A steel shaft of 15 mm diameter turns inside a hand-operated panel switch. Two arms fixed on it push the links that lift the switch's blades.
- Shaft: the arm must turn with it, without play.
- Link pin: 6 mm in diameter, parallel to the shaft and 37 mm from its axis. The link runs beside the arm.
- Washer: 21 mm in diameter, loose on the shaft, 0.4 mm from the face of one of the two arms, on the side away from its link.
- The pin's head, the link, a washer and 0.2 mm of play leave 3.8 mm along the pin for the arm, before the split pin.
- If a blade sticks, one link presses back with up to 1.8 kN, square to the arm at worst. The arm must not bend for good.
- Both arms on a shaft must stand at the same angle.
- Dry indoor air; 6,000 a year.

A flat arm welded to the shaft has no play and no key to cut. It is blanked from 3 mm S355, a weldable steel, with both holes pierced in the same stroke so that their 37 mm spacing repeats. The pin has room for 3.8 mm, so the next common sheet, 4 mm, would not fit.

Bending is greatest beside the shaft, so the outline tapers from a 28 mm hub to a 16 mm tip. Eight millimetres from the shaft's axis the arm is 25.7 mm wide: 1,800 × 29 / 331 mm³ = 158 MPa, under half the steel's yield point.

The shaft hole is 15.25 mm, loose enough to slide the arm into place and turn it in a welding jig, where one bar through both pin holes sets the two arms to the same angle. The hub leaves a ring 6.4 mm wide around the shaft for the weld. Both arms are welded on the link's side only: on the other side a bead would foul the washer, while the link's edge stays 23 mm from the shaft's axis. The pin hole is 6.2 mm, with 4.9 mm of steel around it. Zinc plating comes after welding, which would burn it off.

The model, in FreeCAD:

```python
"""Crank."""

import math

import FreeCAD as App
import Part
from FreeCAD import Vector

STEEL_T = 3
PIN_HOLE = 6.2
SHAFT_HOLE = 15.25
CRANK_R, CRANK_HUB, CRANK_TIP = 37, 28, 16


def arm(length, hub, tip):
    """Outline of a lever that tapers from its hub to a round tip."""
    angle = math.acos((hub - tip) / 2 / length)
    end = Vector(length, 0, 0)
    upper = Vector(math.cos(angle), math.sin(angle), 0)
    lower = Vector(math.cos(angle), -math.sin(angle), 0)
    hub_upper, hub_lower = upper * (hub / 2), lower * (hub / 2)
    tip_upper, tip_lower = end + upper * (tip / 2), end + lower * (tip / 2)
    back = Part.Arc(hub_upper, Vector(-hub / 2, 0, 0), hub_lower)
    front = Part.Arc(tip_lower, Vector(length + tip / 2, 0, 0), tip_upper)
    return Part.Face(Part.Wire([
        back.toShape(),
        Part.LineSegment(hub_lower, tip_lower).toShape(),
        front.toShape(),
        Part.LineSegment(tip_upper, hub_upper).toShape(),
    ]))


outline = arm(CRANK_R, CRANK_HUB, CRANK_TIP)
crank = outline.extrude(Vector(0, 0, STEEL_T))
crank = crank.cut(Part.makeCylinder(SHAFT_HOLE / 2, STEEL_T))
crank = crank.cut(Part.makeCylinder(PIN_HOLE / 2, STEEL_T, Vector(CRANK_R, 0, 0)))

result = crank
Part.show(result)
```
